Neighbouring panels of a folding ball hopper are joined by small links that the assembler presses on from outside. Each link holds two parallel round bars, 4 mm across and 10 mm apart, moulded into the panels' edges in slots 48.6 mm long. On the panel's side at least 5 mm are free from a bar's axis. One panel must be able to swing by up to 141° on its bar, yet stay where the hand leaves it while the next is folded. The pull between the panels is under 10 N. The links live outdoors and are folded at every outing. A hopper takes ten, so 100,000 are needed a year.

The link has to snap, grip and turn, all without a second piece. Acetal springs back, wears well against the panels' plastic and moulds quickly, which counts at 100,000 a year. Plain acetal turns brittle in sunlight, so the grade must be black and UV-stabilised.

The section is two open jaws on a common back, the same along all 48 mm. That length fills the slot with 0.6 mm to spare, so the link cannot wander. Each mouth is 3.5 mm wide for a 4 mm bar: the jaw opens by 0.5 mm, then closes behind the bar. Flared lips guide it on.

The bore is 3.8 mm, 0.2 mm under the bar. This light squeeze is the friction that holds a panel where it is left.

Jaw walls are about 1.5 mm thick and reach 3.45 mm from the bar's axis, inside the 5 mm that are free. Between the jaws the back is thinned to 1.5 mm as well, but where it runs into each jaw the section is still about 2.5 mm thick. These two places cool last and set the moulding time; with a pull under 10 N, a slight sink there does no harm. The jaws spring off the mould's core, so no slide is needed.

CAD program (FreeCAD, mm):

```python
"""Long link."""

import math

import FreeCAD as App
import Part
from FreeCAD import Vector

BAR = 4
LINK_PITCH = 10
LONG_LINK = 48


def link_section(y):
    """Two sprung jaws on one back, each gripping a bar of 4."""
    left, right = -LINK_PITCH / 2, LINK_PITCH / 2
    r, lip, bore = BAR / 2 + 1.45, BAR / 2 - 0.25, BAR - 0.2
    bottom = -2
    foot = math.sqrt(r**2 - bottom**2)
    throat = -math.sqrt((bore / 2)**2 - lip**2)
    half = math.asin(-bottom / r) / 2
    mid_x, mid_z = r * math.cos(half), -r * math.sin(half)

    def lines(*points):
        vectors = [Vector(x, y, z) for x, z in points]
        return [Part.LineSegment(a, b).toShape() for a, b in zip(vectors, vectors[1:])]

    def arc(*points):
        return [Part.Arc(*[Vector(x, y, z) for x, z in points]).toShape()]

    def grip(x):
        """The underside of a jaw, from left to right, by way of its bore."""
        return (
            lines((x - foot, bottom), (x - 2.2, bottom), (x - lip, -1.2), (x - lip, throat))
            + arc((x - lip, throat), (x, bore / 2), (x + lip, throat))
            + lines((x + lip, throat), (x + lip, -1.2), (x + 2.2, bottom), (x + foot, bottom))
        )

    edges = grip(left)
    edges += arc((left + foot, bottom), (left + mid_x, mid_z), (left + r, 0))
    edges += lines((left + r, 0), (left + r, r - 1.5), (right - r, r - 1.5), (right - r, 0))
    edges += arc((right - r, 0), (right - mid_x, mid_z), (right - foot, bottom))
    edges += grip(right)
    edges += arc((right + foot, bottom), (right + r, 0), (right, r))
    edges += lines((right, r), (left, r))
    edges += arc((left, r), (left - r, 0), (left - foot, bottom))
    return Part.Face(Part.Wire(edges))


result = link_section(-LONG_LINK / 2).extrude(Vector(0, LONG_LINK, 0))
Part.show(result)
```
